- A lifting suit pushes on the thigh through this piece, which sits behind the leg.
- Datum: the thigh's centre line, at mid-height of the cuff.
- Inside it: foam and cloth with an outer radius of 81 mm.
- Behind it: a level 12 mm axle, its axis 96.5 mm from the datum, with 44.6 mm between collar and end washer.
- The piece tilts ±20° on the axle. A 5 mm pin stands out of the axle toward the rear, at its middle, as the stop; it is screwed in from the rear once the piece is on the axle.
- A strap of 38 × 1.5 mm goes right round thigh and piece, and must come out for washing.
- Load: the axle pulls 136 N to the rear, and the strap's front half carries this to the thigh.
- Sweat, frequent washing. 300 a year.

The pull is rearward, away from the leg, so the strap has to lie outside the shell: the shell then bears on it from within. That asks for a tunnel between shell and barrel, which sintered PA12 gives in one piece.

The shell is about 91 mm wide and 90 mm high, with 22 mm corners. It fits the 81 mm radius, and is 3 mm thick at the back and about 2.5 mm at the sides.

A saddle straddles the strap and carries the barrel. The tunnel is 40 mm high and 2.3 mm deep, so the strap threads out easily. Between it and the axle's bore 4 mm of nylon remain.

The barrel is 22 mm across and 44 mm long, bored 12.4 mm to turn freely. A slot in its rear, 6 mm wide along the axle, lets the stop pin travel 20° each way.

The part in FreeCAD (millimetres):

```python
"""Thigh shell."""

from math import cos, radians, sin

import FreeCAD as App
import Part
from FreeCAD import Vector

TILT_RANGE = (-20, 20)
AXLE_D = 12
BARREL_D = 22
BARREL_L = 44
STOP_PIN = (5, 16)
BARREL_PLAY = 0.4
SHELL_T, SHELL_H, SHELL_ARC, SADDLE_H = 3, 90, 34, 72
WIDE = 38
WEBBING_T = 1.5
CUFF_T = 6
CUFF_BAND_T = 2
THIGH_R = 73


def polar(r, angle, x=0):
    return (x + r * cos(radians(angle)), r * sin(radians(angle)))


SHELL_R = THIGH_R + CUFF_T + CUFF_BAND_T
CUFF_OUT = SHELL_R + WEBBING_T

back, pin_r = BARREL_D / 2 + SHELL_T + CUFF_OUT, STOP_PIN[0] / 2


def barrel_prism(points, half):
    """Extrude a (y, z) outline about the barrel's axis to both sides."""
    outline = [Vector(-half, back + y, z) for y, z in points]
    face = Part.Face(Part.makePolygon(outline + outline[:1]))
    return face.extrude(Vector(2 * half, 0, 0))


def barrel_cylinder(r, half):
    return Part.makeCylinder(r, 2 * half, Vector(-half, back, 0), Vector(1, 0, 0))


width = 2 * SHELL_R * sin(radians(SHELL_ARC))
blank = Part.makeBox(width, 120, SHELL_H, Vector(-width / 2, 0, -SHELL_H / 2))
blank = blank.makeFillet(22, [e for e in blank.Edges if e.BoundBox.YLength > 1])
shell = Part.makeCylinder(SHELL_R, 2 * SHELL_H, Vector(0, SHELL_T, -SHELL_H)).common(blank)

# the barrel on its saddle
saddle = barrel_prism([(0, -10), (0, 10), (-18, SADDLE_H / 2), (-18, -SADDLE_H / 2)], BARREL_L / 2)
saddle = saddle.fuse(barrel_cylinder(BARREL_D / 2, BARREL_L / 2)).removeSplitter()

# the cuff's strap runs over the shell and under the saddle
strap_h = WIDE / 2 + 1
saddle = saddle.cut(Part.makeCylinder(CUFF_OUT + 0.8, 2 * strap_h, Vector(0, SHELL_T, -strap_h)))

part = shell.fuse(saddle).removeSplitter()
part = part.cut(Part.makeCylinder(SHELL_R, 2 * SHELL_H, Vector(0, 0, -SHELL_H)))
part = part.cut(barrel_cylinder((AXLE_D + BARREL_PLAY) / 2, BARREL_L))

# the stop pin's slot
tilt = TILT_RANGE[1]
y0, z0 = polar(pin_r, tilt + 90)
y1, z1 = polar(BARREL_D, tilt, y0)
slot = barrel_prism([(y0, -z0), (y1, -z0 - z1), (y1, z0 + z1), (y0, z0)], pin_r + 0.5)

result = part.cut(slot).removeSplitter()
Part.show(result)
```
